Chips must stay out of a ball nut and grease must stay in, with next to no drag. One piece closes each end; 40,000 a year, and I want a single design for both ends.

It sits in a recess 21.4 mm across and 4.5 mm deep. Through it turns a 16 mm shaft with a right-hand groove of 5 mm lead: a gothic arch of 1.68 mm radius on a 16.6 mm circle. At half the recess's depth, seen from outside, the groove's centre lies 252 degrees clockwise from the locking screw at the front end and 72 degrees at the rear.

The screw is radial, 2.5 mm in from the open face. Its dog point is 2 mm across and 1 mm long and ends 9.75 mm from the axis. It must not push the piece against the shaft. The piece has to come out for replacement with the shaft in place.

An acetal (POM) ring does this without touching the shaft. Its bore is 16.2 mm, and an inner rib of 1.5 mm radius follows the groove, about 0.1 mm clear all round. The rib covers 270 degrees; under one turn, two mould halves can form it without unscrewing.

The recess does the centring. The rim is 21.36 mm at the outer face and tapers by 0.5 degrees, which gives draft and an easy entry. So close a fit rules out PA6, which takes up water from ordinary room air and grows by about 0.6%. That is 0.13 mm on the rim, where the recess leaves 0.04 mm: the ring would jam and might not wind out again. Acetal grows by about 0.1% in the same air, or 0.02 mm, which leaves 0.02 mm of play.

The groove's position differs by 180 degrees between the ends, so two opposite pockets let one moulding serve both. Each is 2.1 mm wide, and its floor lies 0.15 mm below the dog point, so the screw stops the ring turning without loading it. In the mould, each pocket takes a side core that draws outward.

Two notches in the outer face, 1.5 mm wide and 0.8 mm deep, let a tool wind the ring along the shaft, in or out.

The model, in build123d:

```python
"""Wiper. A ring with a rib that sweeps the shaft's groove, built as it sits in the front recess. The second pocket serves at the rear."""

from math import cos, radians, sin
from build123d import *

LEAD = 5
BALL_CIRCLE = 16.6
NUT_L = 50
BARREL_D = 27.8
RECESS_D = 21.4  # for the wipers
RECESS_L = 4.5
SCREW_Z = 2.5
SCREW_L = 4
DOG_D = 2
SCREW_TOP = BARREL_D / 2 - 0.15  # radius at which both screws end
TRACK_Z = NUT_L / 2 + 2.75 * LEAD  # where the nut's groove passes angle 0, so that one wiper fits both ends
WIPER_D, WIPER_MOUTH = RECESS_D - 0.04, 0.6  # the recess centres it, clear of the shaft; in acetal, since PA6 would swell and jam
WIPER_BORE, WIPER_DRAFT = 16.2, 0.5
NOTCH_W, NOTCH_ANGLE = 1.5, 30  # two notches in the face, to wind it in and out
NOTCH_DEPTH = 0.8
POCKET_D, POCKET_R = DOG_D + 0.1, SCREW_TOP - SCREW_L - 0.15  # the dog point stands in it without pressing
RIB_R, RIB_ARC = 1.5, 270  # under one turn, so that the mould opens straight
LOW = (Align.CENTER, Align.CENTER, Align.MIN)


def wound(angle):
    """A move of so many degrees along the track."""
    return Pos(0, 0, LEAD * angle / 360) * Rot(0, 0, angle)


def in_track(z):
    """The place at z in the nut for a piece whose own helix passes angle 0 at its origin."""
    return Pos(0, 0, z) * Rot(0, 0, 360 * (z - TRACK_Z) / LEAD)


def radial(angle, z, r=0):
    """A plane that looks outward at that angle; its y runs along the nut."""
    a = radians(angle)
    return Plane((r * cos(a), r * sin(a), z), x_dir=(-sin(a), cos(a), 0), z_dir=(cos(a), sin(a), 0))


def helical(section, arc=360):
    """A section swept along the track."""
    path = Helix(LEAD, LEAD * arc / 360, BALL_CIRCLE / 2, mode=Mode.PRIVATE)
    return Solid.sweep(Plane.XZ * section, path, is_frenet=True)


with BuildSketch() as section, Locations((BALL_CIRCLE / 2, 0)):
    Circle(RIB_R)
rib = in_track(RECESS_L / 2) * wound(-RIB_ARC / 2) * helical(section.face(), RIB_ARC)
with BuildPart() as wiper:
    with BuildSketch():
        Circle(WIPER_D / 2)
    extrude(amount=RECESS_L, taper=WIPER_DRAFT)
    Cylinder(WIPER_BORE / 2, RECESS_L, rotation=(0, 0, 90), align=LOW, mode=Mode.SUBTRACT)
    chamfer(wiper.faces().sort_by(Axis.Z)[0].inner_wires()[0].edges(), WIPER_MOUTH)
    add(rib)
    Box(RECESS_D, RECESS_D, RECESS_L, align=LOW, mode=Mode.INTERSECT)
    Box(RECESS_D, NOTCH_W, NOTCH_DEPTH, rotation=(0, 0, NOTCH_ANGLE), align=LOW, mode=Mode.SUBTRACT)
    with Locations([radial(angle, SCREW_Z, POCKET_R) for angle in (0, 180)]):
        Cylinder(POCKET_D / 2, SCREW_L, align=LOW, mode=Mode.SUBTRACT)

result = wiper.part
```
